- Raises a floor squeegee by about 9° and carries its swing bearing.
- Datum: the pivot axis, level and across the machine, at mid-width.
- Pivot: 10 mm pin in flanged bushes (12 mm outside, flange 1 mm thick), between lugs 120 mm apart.
- Swing bearing: 170 mm behind; seat 109 mm below; spigot 34 mm, flange 76 mm, three M6 screws on a 29 mm radius at 0° and ±100° from ahead.
- Swing stop: 16 mm pin, 52 mm ahead of the bearing. Spring anchor: M8, 80 mm behind it.
- Actuator fork: stands level with the bearing's seat, 227 mm behind the pivot; 1,500 N at stall.
- Below: the squeegee's carrier swings 120 mm under the pivot.
- Between: wheel brakes, 76 mm across, 34 to 64 mm each side, on an axis 40 mm behind and 105 mm below.
- Wet. 300 a year.

The load sits low and to the rear, the pivot high and ahead, and the brakes lie between. So the arm is a channel open upward, folded from 6 mm S235: a low web behind, and two cheeks that climb over the brakes to the pivot.

- It is 117 mm wide outside. With 1 mm bush flanges it fits between the lugs with 1 mm to spare.
- The web's underside is 115 mm below the pivot, 5 mm above the carrier. It ends 60 mm behind the brakes' axis, 22 mm clear of them.
- If the squeegee jams, the actuator bends the web over the 57 mm between fork and bearing: 1,500 × 57 = 86 N m. With sides at least 28 mm high the stress stays under 40 MPa.
- In 6 mm sheet the bearing's M6 screws and the M8 anchor get tapped holes, with no nuts below, where the carrier passes.
- The pivot holes are reamed in line after folding, so that the bushes share one axis.

The part in CadQuery (millimetres):

```python
"""Lift arm. x points ahead and z up; the origin lies at mid-width, 40 mm behind the pivot axis and 205 mm below it."""

import math
import cadquery as cq

ARM_T = 6
ARM_HALF = 58.5
LIFT_PIVOT = (40, 205)
LIFT_WEB_X = (-220, -60)
LIFT_WEB_Z = 90
SWING_X = -130
SWING_SCREW_R = 29
SWING_SCREWS = (0, 100, -100)
SWING_STOP_R, SWING_STOP_D = 52, 16
SPRING_AT = (-80, -208)


def polar(radius, angle):
    return radius * math.cos(math.radians(angle)), radius * math.sin(math.radians(angle))


def outline(points, half):
    """A plate across the width, from a polygon of (x, z) or (x, z, corner radius)."""
    plate = cq.Workplane("XZ").polyline([p[:2] for p in points]).close().extrude(half, both=True)
    for p in points:
        if len(p) > 2:
            plate = plate.edges(cq.selectors.NearestToPointSelector((p[0], 0, p[1]))).fillet(p[2])
    return plate


def channel(half, low, high, thickness, rear, length):
    """A U that is open upward, by its outside sizes. The inside radius is one thickness, and a quarter more from 6 mm."""
    radius = thickness * (1.25 if thickness >= 6 else 1)
    outside = (
        cq.Workplane("XY", origin=(rear, 0, low))
        .box(length, 2 * half, high - low, centered=(False, True, False))
        .edges("|X and <Z")
        .fillet(radius + thickness)
    )
    inside = (
        cq.Workplane("XY", origin=(rear, 0, low + thickness))
        .box(length, 2 * (half - thickness), high - low - thickness, centered=(False, True, False))
        .edges("|X and <Z")
        .fillet(radius)
    )
    return outside.cut(inside)


SWING_BOLTS = [polar(SWING_SCREW_R, angle) for angle in SWING_SCREWS]


def make_lift_arm():
    (x, z), tangent = LIFT_PIVOT, LIFT_WEB_Z + 2.25 * ARM_T
    rear, front = LIFT_WEB_X
    cheek = [
        (rear, LIFT_WEB_Z),
        (front, LIFT_WEB_Z),
        (front, tangent + 6),
        (-45, 162, 30),
        (x + 17, z - 15, 13),
        (x + 13, z + 16, 13),
        (-65, 200, 40),
        (-148, LIFT_WEB_Z + 28, 30),
        (rear, LIFT_WEB_Z + 28, 6),
    ]
    pivot_hole = cq.Workplane("XZ").moveTo(x, z).circle(12 / 2).extrude(ARM_HALF + 1, both=True)
    web_holes = (
        cq.Workplane("XY", origin=(SWING_X, 0, LIFT_WEB_Z))
        .circle(34.4 / 2)
        .pushPoints(SWING_BOLTS)
        .circle(6 / 2)
        .pushPoints([(SWING_STOP_R, 0)])
        .circle((SWING_STOP_D + 0.3) / 2)
        .pushPoints([(SPRING_AT[0], 0)])
        .circle(8 / 2)
        .extrude(ARM_T)
    )
    return (
        channel(ARM_HALF, LIFT_WEB_Z, z + 20, ARM_T, rear, x + 20 - rear)
        .intersect(outline(cheek, ARM_HALF))
        .cut(pivot_hole)
        .cut(web_holes)
    )


result = make_lift_arm()
```
